A sprung wheel carriage slides up and down on upright rods, and this is the rod. It stands between two plates whose facing sides are 190 mm apart: a 10 mm plate below and a 3 mm one above. Each plate has a 6.6 mm hole on the rod's axis for an M6 x 20 cap screw. Two linear ball bushes with a 12 mm bore run on the rod, with their common middle 52 mm above the lower plate, and travel 8 mm up and 12 mm down. They put up to 40 N sideways and a moment of 7.7 N·m into it. The bushes are slid on over an end, past their seals. Some damp and dust from the floor reach the rod. The yearly need is 600.

Balls running on a soft rod would soon roll grooves into it, so I buy ground linear shaft with a hard skin, 12 mm to h6, and machine only its ends. The usual carbon steel shaft has nothing to keep off the damp from the floor, and rust would pit the balls' track. So I order hardened stainless shaft, X46Cr13, which is also sold ground to h6. Strength is no issue. Even if one section took the whole 7.7 N·m and the side load acted at mid-span, the stress would stay below 60 MPa.

Both ends are faced to 190 mm, so the rod stands square between the plates. The core under the skin is soft enough to tap. Each end gets M6, 20 mm deep. The same screw then reaches 10 mm into the rod through the thick plate and 17 mm through the thin one, and the rod can't be fitted upside down.

A 0.8 mm chamfer on each end leads the bushes on without cutting their seals or catching a ball.

CAD program (CadQuery, mm):

```python
"""Guide rod."""

import cadquery as cq

PILLAR_L = 190
ROD_D = 12  # hardened stainless shaft X46Cr13, h6
ROD_TAP = 20
ROD_CHAMFER = 0.8


def turned(*profile):
    """A round piece from its half section: radius, height."""
    return cq.Workplane("XZ").polyline(profile).close().revolve(360, (0, 0), (0, 1))


def tapped_end(size, depth, pitch):
    """Half section of a blind tapped hole, from the drill's point to its mouth at height 0."""
    core = (size - pitch) / 2
    return [(0, depth + 4 * pitch + 0.6 * core), (core, depth + 4 * pitch), (core, depth), (size / 2, depth), (size / 2, 0)]


end, r = tapped_end(6, ROD_TAP, 1), ROD_D / 2
half = [*end, (r - ROD_CHAMFER, 0), (r, ROD_CHAMFER)]

result = turned(*half, *[(x, PILLAR_L - z) for x, z in reversed(half)])
```
